Job: drive the large nylon wheel of a litter drum from a gearmotor. It runs dry and slowly, with dust about, at 5 rpm in both directions. Torque is 3 N m rated and 5.6 N m peak.

The datum is the shaft's axis at the wheel's front face, y to the back. The wheel has 52 teeth of module 4, 20° pressure angle, profile shift −0.25, and lies from y = 0 to 12. Its axis is 130 mm away.

The shaft is 8 mm with a flat at 7 mm. The flat ends in a shoulder at y = 13.5. A metal key bar slides on the shaft and is held by a screw from the front; its long sides are parallel to the flat; it measures 28 × 14 mm at its inner end, is 11.5 mm long, widens by 0.6° a side towards the front and has 2 mm corners. The key takes the torque from the shaft.

There is a round pocket of 35 mm radius for the piece. A fixed collar stands at y = 14, and the drum's wall is at least 2.5 mm in front of y = 0. We build 100,000 a year.

The centre distance gives 2 × 130 / 4 − 52 = 13 teeth. So few would be undercut at standard depth; a shift of +0.25 avoids that and, with the wheel's −0.25, keeps the 130 mm. At 5.6 N m the tooth force is 5.6 / 0.026 = 215 N.

Acetal runs dry against nylon and moulds accurately. Solid teeth of this size would sink, so a star-shaped core follows them from the rear. It leaves about 2.2 mm behind the roots and a 3.6 mm front face.

A flat on an 8 mm shaft would soon wear a plastic bore. The torque therefore comes through the key, in a pocket with 2.3 mm walls, where 5.6 N m over the 24 mm between the key's rounded corners is about 230 N at each end. The pocket's 2 mm floor is clamped between key and shoulder.

The piece is 13.5 mm wide, 1.5 mm more than the wheel, and clears the collar by 0.5 mm. Its 31 mm tip radius fits the pocket.

CAD program (CadQuery, mm):

```python
"""Pinion."""

import math
import cadquery as cq

WALL = 2.5
FINE = 0.6
MODULE = 4
PINION_TEETH = 13
SHIFT = 0.25
BACKLASH = 0.3
PINION_W = 13.5
SHAFT_D = 8
SHAFT_FLAT = 7
KEY_L, KEY_W, KEY_CORNER = 28, 14, 2
KEY_T = 11.5


def sin(a):
    return math.sin(math.radians(a))


def cos(a):
    return math.cos(math.radians(a))


def tan(a):
    return math.tan(math.radians(a))


def across(y):
    """Workplane square to Y: its x is X, its y is Z."""
    return cq.Workplane("XZ", origin=(0, y, 0))


def block(length, width, y0, y1, r):
    """A pad or pocket, length along X and width along Z at y0, that narrows towards y1; r rounds its corners."""
    less = (y1 - y0) * tan(FINE)
    near = cq.Sketch().rect(width, length).vertices().fillet(r)
    far = cq.Sketch().rect(width - 2 * less, length - 2 * less).vertices().fillet(r - less)
    return (
        cq.Workplane("ZX", origin=(0, y0, 0))
        .placeSketch(near, far.moved(cq.Location((0, 0, y1 - y0))))
        .loft(ruled=True)
    )


def between(first, second):
    """The drafted solid between two outlines that lie square to Y."""
    return cq.Workplane(obj=cq.Solid.makeLoft([first, second], True))


def gear_outline(y, teeth, shift, thinner):
    """Involute teeth at 20 degrees; the first one stands at twelve o'clock."""
    pitch = MODULE * teeth / 2
    base = pitch * cos(20)
    root = pitch + MODULE * (shift - 1.25) - thinner
    tip = pitch + MODULE * (shift + 1) - thinner
    thick = MODULE * (math.pi / 2 + 2 * shift * tan(20)) - BACKLASH - 2 * thinner

    def involute(r):
        return math.degrees(math.sqrt(max(r / base, 1) ** 2 - 1) - math.acos(min(base / r, 1)))

    def half(r):
        return math.degrees(thick / 2 / pitch) + involute(pitch) - involute(r)

    def at(a, r):
        return (r * sin(a), r * cos(a))

    radii = [base + (tip - base) * f for f in (0, 0.15, 0.4, 0.7, 1)]
    step = 360 / teeth
    outline = across(y).moveTo(*at(-half(root), root))
    for k in range(teeth):
        a = k * step
        rising = [at(a - half(r), r) for r in radii]
        falling = [at(a + half(r), r) for r in reversed(radii)]
        outline = (
            outline.lineTo(*rising[0])
            .spline(rising[1:], includeCurrent=True)
            .lineTo(*falling[0])
            .spline(falling[1:], includeCurrent=True)
            .lineTo(*at(a + half(root), root))
        )
        if k < teeth - 1:
            outline = outline.lineTo(*at(a + step - half(root), root))
    return outline.close().val()


def gear_coring(y, teeth, shift, less):
    """A star that follows the teeth from inside and keeps their walls even."""
    pitch = MODULE * (teeth / 2 + shift)
    low, high, step = pitch - 1.25 * MODULE - 2.2 - less, pitch - less, 360 / teeth
    corners = [
        (s * math.degrees((w - less) / r), r)
        for s, w, r in ((-1, 1.9, low), (-1, 0.8, high), (1, 0.8, high), (1, 1.9, low))
    ]
    points = [(r * sin(k * step + a), r * cos(k * step + a)) for k in range(teeth) for a, r in corners]
    return across(y).polyline(points).close().val()


def flatted(play, y0, y1):
    """The motor shaft's section: 8 mm with a flat."""
    flat = SHAFT_FLAT - SHAFT_D / 2 + play / 2
    plane = cq.Workplane("ZX", origin=(0, y0, 0))
    beyond = plane.center((flat + 5) / 2, 0).rect(5 - flat, 10).extrude(y1 - y0)
    return (
        cq.Workplane("ZX", origin=(0, y0, 0))
        .circle((SHAFT_D + play) / 2)
        .extrude(y1 - y0)
        .cut(beyond)
    )


def key_pocket():
    length, width = (v + 2 * (0.1 + KEY_T * tan(FINE)) for v in (KEY_L, KEY_W))
    return block(length, width, 0, KEY_T, KEY_CORNER)


teeth = between(
    gear_outline(0, PINION_TEETH, SHIFT, 0),
    gear_outline(PINION_W, PINION_TEETH, SHIFT, PINION_W * tan(FINE)),
)
core = between(
    gear_coring(3.6, PINION_TEETH, SHIFT, 0.12),
    gear_coring(PINION_W, PINION_TEETH, SHIFT, 0),
)
hub = block(KEY_L + 2 * WALL, KEY_W + 2 * WALL, 3.6, PINION_W, KEY_CORNER + WALL)

result = (
    teeth.cut(core)
    .union(hub)
    .cut(flatted(0.1, KEY_T, PINION_W))
    .cut(key_pocket())
)
```
